The top length of a hollow horseshoe-magnet cover, seen from the front by museum visitors. It hides a steel frame and cables and carries no load beyond cleaning. Datum: stage surface and seat middle, y to the back.

- Outer form: arcs of radius 174 and 90 about (x ±92, height 374), joined by straights at heights 548 and 464; front face at y −54.
- Meets a side length of the same cover at each seam, x ±168, with a 1 mm gap.
- Closed behind by a sheet at y 52, with 2.9 mm tapping screws at (±140, 462) and (±60, 474).
- A seat plate passes up through the top: 132 wide, y −46 to 52, from height 537.
- A 40 mm frame tube inside lies between heights 497 and 537, y −42 to −2; beyond x ±92 it bends down, with a middle radius of 132.
- Two a year, painted.

With two a year and curved walls on both sides, a mould is out of the question. I print it in PA12, which takes paint and holds tapping screws.

The shape is a channel, open at the back, so it slips over the frame from the front. The side walls are 3 mm and the front wall 4. The front edges are rounded to 5 mm.

Four round bosses, 16 across and 16 deep, grow from the lower wall at the back and have 2.2 mm pilot holes. The highest boss edge by the middle is at 482, so it stays 15 mm under the frame tube.

The top is cut out round the seat plate with 0.5 mm at its sides and front. A strip 7.5 mm deep remains in front of the plate and keeps the visible face whole. Each end stops 0.5 mm short of its seam.

CAD program (OpenSCAD, mm):

```openscad
// Magnet crown.

$fn = 96;

PILOT = 2.2;  // hole for a 2.9 tapping screw
// centres and radii of its corners
ARCH_X = 92;
ARCH_Z = 374;
ARCH_IN = 90;
ARCH_OUT = 174;
ARCH_DEPTH = 108;
ARCH_WALL = 3;
ARCH_EDGE = 5;
ARCH_LID = 2;
SEAM_X = 168;
SEAM = 1;
HOOP_TOP = 537;
PAD_T = 12;
PAD_FRONT = -46;
BACK = ARCH_DEPTH / 2 - ARCH_LID;  // the face that the lid lies on
LID_SCREWS = [[140, 462], [60, 474]];
PELVIS_Z = HOOP_TOP + PAD_T;
PELVIS_W = 132;
BOTH = [-1, 1];
eps = 0.01;

x0 = SEAM / 2 - SEAM_X;
x1 = SEAM_X - SEAM / 2;
bosses = [for (s = BOTH, p = LID_SCREWS) [s * p[0], p[1]]];

front = -ARCH_DEPTH / 2;

// Cross-section of the arch: radius along x, front upwards
module channel() {
    difference() {
        hull() {
            translate([ARCH_IN, -BACK])
                square([ARCH_OUT - ARCH_IN, BACK - front - ARCH_EDGE]);
            for (r = [ARCH_IN + ARCH_EDGE, ARCH_OUT - ARCH_EDGE])
                translate([r, -front - ARCH_EDGE])
                    circle(ARCH_EDGE);
        }
        translate([ARCH_IN + ARCH_WALL, -BACK - eps])
            square([ARCH_OUT - ARCH_IN - 2 * ARCH_WALL, BACK - front - ARCH_WALL - 1 + eps]);
    }
}

module arch() {
    translate([0, 0, ARCH_Z])
        rotate([90, 0, 0]) {
            // rounded corners
            for (side = [0, 1])
                mirror([side, 0, 0])
                    translate([ARCH_X, 0, 0])
                        rotate_extrude(angle = 90, $fn = 360)
                            channel();
            // straight top
            translate([-ARCH_X - eps, 0, 0])
                rotate([90, 0, 90])
                    linear_extrude(2 * (ARCH_X + eps))
                        channel();
        }
}

difference() {
    union() {
        intersection() {
            arch();
            translate([x0, front - 1, 0])
                cube([x1 - x0, ARCH_DEPTH + 2, PELVIS_Z]);
        }
        // screw bosses for the lid
        for (p = bosses)
            translate([p[0], BACK, p[1]])
                rotate([90, 0, 0])
                    cylinder(d = 16, h = 16);
    }

    // pilot holes
    for (p = bosses)
        translate([p[0], BACK + eps, p[1]])
            rotate([90, 0, 0])
                cylinder(d = PILOT, h = 16 + 2 * eps);

    // opening for the pelvis pad
    translate([-PELVIS_W / 2 - 0.5, PAD_FRONT - 0.5, HOOP_TOP])
        cube([PELVIS_W + 1, BACK + 1 - PAD_FRONT + 0.5, PAD_T]);
}
```
